On a drone's landing gear, this joint connects a strut, which leans 21° from plumb, to a level skid. Datum: where the two axes cross, at right angles.
- Skid: a 9 mm tube that runs through.
- Strut: a 15 mm tube, with a 1 mm wall. It ends 11 mm from the skid's axis, measured along the strut.
- Both must be held without glue, and come loose with a hand key, so a broken skid can be changed. While loose, the joint must let the tubes find their own alignment.
- The ground is 11.5 mm below the skid's axis, and the joint must stay clear of it.
- A hard landing brings 38 N up the strut and 15 N across it.
- Grass, dust and dry weather; low mass.
- 1,200 a year.

One clamp can hold both tubes if a single slit opens both bores. The tee is moulded in PA6-GF30, with slides for the crossing bores, and then sawn with a 0.4 mm slit from the top down into the skid's bore. At 1,200 a year, the slides are the costly part of the tool.

Two ears beside the stem each take an M2.5 screw. The skid's bore is 8.9 mm and the strut's 15.1 mm, so the ears close on the skid first and then on the strut. They then shut on the slit, which limits how far the nylon can be bent.

The barrel is 13 mm in diameter and 40 mm long, and stays 5 mm off the ground. The stem is 18 mm, with a step inside that stops the strut at 11 mm. Radii blend the stem into the barrel and the ears into the stem. A 3.5 mm hole crosses the stem below the strut.

The part in build123d (millimetres):

```python
"""Tee. The skid lies along X, the strut along Z. The slit runs down into the skid's bore, so the ears close both."""

import math
from build123d import *

M25_CLEAR = 2.7
STANDING = (Align.CENTER, Align.CENTER, Align.MIN)
STRUT_D = 15
SKID_D = 9
TEE_L, TEE_D, TEE_STEM_D, TEE_H, TEE_SEAT = 40, 13, 18, 26.5, 11
TEE_EAR_D, TEE_EAR_T, TEE_EAR_BLEND = 6.4, 8, 1.6
TEE_EAR_AT = (11.6, TEE_H - TEE_EAR_D / 2)
TEE_SLIT, TEE_LEAD = 0.4, 0.6       # the ears shut on the sawn slit, so 0.2 N m leaves only 50 MPa at their roots
TEE_SKID_BORE, TEE_STRUT_BORE = SKID_D - 0.1, STRUT_D + 0.1     # the ears close on the skid first, then on the strut
TEE_HOLE_Z, TEE_HOLE_D, TEE_BLEND = 8, 3.5, 1.5


def outline(corners, plane=Plane.XY):
    """A sketch through corners (x, y, radius)."""
    with BuildSketch() as sketch:
        with BuildLine():
            Polyline([c[:2] for c in corners], close=True)
        make_face()
        for x, y, r in corners:
            if r:
                fillet(sketch.vertices().sort_by_distance((x, y, 0))[0], r)
    return plane * sketch.sketch


def profile(points):
    """Half a section (radius, z), to revolve about Z."""
    return outline([(*p, 0)[:3] for p in points], Plane.XZ)


TEE_STEM = [(0, -2), (TEE_D / 2 - 1, -2), (TEE_STEM_D / 2, TEE_D / 2 + 1, 12), (TEE_STEM_D / 2, TEE_H), (0, TEE_H)]
TEE_BORE = [(0, 0), (SKID_D / 2 - 0.5, 0), (STRUT_D / 2 - 1.1, TEE_D / 2), (STRUT_D / 2 - 1, TEE_SEAT), (TEE_STRUT_BORE / 2, TEE_SEAT), (TEE_STRUT_BORE / 2, TEE_H - TEE_LEAD),
            (TEE_STRUT_BORE / 2 + TEE_LEAD, TEE_H), (0, TEE_H)]


def skid_bore(side):
    """One half of the skid's bore in a tee, with its lead-in."""
    r, end = TEE_SKID_BORE / 2, TEE_L / 2
    return Rot(0, 90 * side, 0) * revolve(profile([(0, 0), (r, 0), (r, end - 2 * TEE_LEAD), (r + TEE_LEAD, end), (0, end)]), Axis.Z, mode=Mode.PRIVATE)


def tee_ears():
    """Both ears, blended into the stem beside and below them."""
    r, (x, z) = TEE_EAR_D / 2, TEE_EAR_AT
    root, low = math.sqrt(TEE_STEM_D ** 2 - TEE_EAR_T ** 2) / 2, z - r - TEE_EAR_BLEND - 0.1
    with BuildPart() as ears:
        with BuildSketch(Plane.XY.offset(low)) as plan:
            Circle(TEE_STEM_D / 2)
            Rectangle(TEE_L, TEE_EAR_T)
            fillet([v for v in plan.vertices() if abs(abs(v.X) - root) < 1e-6], TEE_EAR_BLEND)
        extrude(amount=TEE_H - low)
        with BuildSketch(Plane.XZ) as side:
            with Locations((0, z)):
                SlotCenterToCenter(2 * x, TEE_EAR_D)
            with Locations((0, (low + z) / 2)):
                Rectangle(2 * root, z - low)
            fillet([v for v in side.vertices() if abs(abs(v.X) - root) + abs(v.Y - z + r) < 1e-6], TEE_EAR_BLEND)
        extrude(amount=TEE_STEM_D, both=True, mode=Mode.INTERSECT)
    return ears.part


machined = True

with BuildPart() as tee:
    Cylinder(TEE_D / 2, TEE_L, rotation=(0, 90, 0))
    revolve(profile(TEE_STEM), Axis.Z)
    fillet(tee.edges().filter_by(GeomType.BSPLINE), TEE_BLEND)
    add(tee_ears())
    add([skid_bore(side) for side in (-1, 1)], mode=Mode.SUBTRACT)
    revolve(profile(TEE_BORE), Axis.Z, mode=Mode.SUBTRACT)
    with Locations(Plane.XZ):
        with Locations(*[(s * TEE_EAR_AT[0], TEE_EAR_AT[1]) for s in (-1, 1)]):
            Hole(M25_CLEAR / 2)
        with Locations((0, TEE_HOLE_Z)):
            Hole(TEE_HOLE_D / 2)
    if machined:
        Box(TEE_L, TEE_SLIT, TEE_H, align=STANDING, mode=Mode.SUBTRACT)

result = tee.part
```
